This part joins a spraying helicopter's main blade to the rotor head and turns with it in pitch. Stations run along the blade's axis from the rotor's centre.

Inside it is a fixed 12 mm spindle. A 12 x 28 x 8 mm ball bearing starts at 29 mm and another at 60 mm. Against the second lie a 1 mm shim and a thrust bearing, 26 mm across, to 78 mm. A retaining screw's head reaches 90 mm.

The blade root is 29 mm thick, rounded to 18 mm radius about a 10 x 40 mm shoulder bolt with an M8 nut, at 110 mm. The blade folds 90 degrees either way. A pitch arm with M4 screws at 43 and 54 mm sits on the leading side, 17.5 mm from the axis.

The blade pulls 5.4 kN outwards and lifts 220 N. Expect spray mist. Make 400 a year.

The 5.4 kN pull runs from the bolt through a fork and a tube to an inner web, which pushes on the thrust stack. I turn the body from 7075-T6, later anodised, boring both bearing seats to 28.03 mm for retaining compound. The web between them has a 19 mm hole that clears the spindle.

The body is 38 mm across over the bearings and flares to 46 mm at the fork. There the slot is 29 mm wide and the bore 28.6, so both cheeks stay solid. Each is 6 mm thick, but on the nut's side the bolt's shoulder fills only 5 mm: there it presses with 5,400 / 2 / (5 × 10) = 54 MPa, which 7075-T6 bears easily.

The slot starts at 88 mm, 22 mm from the bolt, so the 18 mm root can swing round. Flats 41 mm apart exceed the bolt's 40 mm shoulder, so the nut clamps the cheeks before it reaches the shoulder.

Flats, fork and the arm's pad are milled after turning.

CAD program (CadQuery, mm):

```python
"""Blade grip."""

import cadquery as cq

BOND = 0.03
GRIP_BEARING = (12, 28, 8)
GRIP = dict(start=29, end=124, d=38, nose=33, fork_d=46, flare=(72, 84), bearing=GRIP_BEARING, second=60, web=19, bore=28.6, fork=88, slot=29, flat=20.5, bolt=110, bolt_d=10.1,
            pad=17.5, pad_x=65, arm_screws=(43, 54), arm_thread=4)


def snug(d):
    """The bore in which a ring of this diameter is bonded."""
    return round(d + BOND, 2)


def grip_outside(g):
    """The main grip flares to its fork, so that the cheeks stand solid outside the bore."""
    r, fork = g["d"] / 2, g["fork_d"] / 2
    start, end = g["start"], g["end"]
    flare_start, flare_end = g["flare"]
    return [(start, 0), (start, g["nose"] / 2), (start + r / 3, r), (flare_start, r), (flare_end, fork), (end - 2, fork), (end, fork - 1), (end, 0)]


def grip_inside(g):
    r, width, bore = snug(g["bearing"][1]) / 2, g["bearing"][2], g["bore"] / 2
    start, end, second, web = g["start"], g["end"], g["second"], g["web"] / 2
    mouth = second + width
    return [(start, 0), (start, r + 0.3), (start + 0.3, r), (start + width, r), (start + width, web), (second, web), (second, r),
            (mouth - 0.3, r), (mouth, bore), (end, bore), (end, 0)]


def grip(g):
    """A blade grip along x, in the rotor's stations; its leading side is -y."""
    d = g["d"]
    body = cq.Workplane("XY").polyline(grip_outside(g)).close().revolve(360, (0, 0, 0), (1, 0, 0))
    inside = cq.Workplane("XY").polyline(grip_inside(g)).close().revolve(360, (0, 0, 0), (1, 0, 0))
    slot = (
        cq.Workplane("XY", origin=(g["fork"], 0, 0))
        .box(g["end"] - g["fork"], 2 * d, g["slot"], centered=(False, True, True))
    )
    pad = (
        cq.Workplane("XY", origin=(g["start"] - 1, -d, 0))
        .box(g["pad_x"] - g["start"] + 1, d - g["pad"], 2 * d, centered=(False, False, True))
        .edges("|Z and >X and >Y")
        .fillet(4.2)
    )
    flats = cq.Workplane("XY").box(3 * g["end"], 3 * d, 2 * g["flat"])
    bolt = cq.Workplane("XY", origin=(g["bolt"], 0, 0)).circle(g["bolt_d"] / 2).extrude(d, both=True)
    arm_screws = (
        cq.Workplane("XZ")
        .pushPoints([(x, 0) for x in g["arm_screws"]])
        .circle(g["arm_thread"] / 2)
        .extrude(d)
    )
    return body.cut(inside).cut(slot).cut(pad).intersect(flats).cut(bolt).cut(arm_screws)


result = grip(GRIP)
```
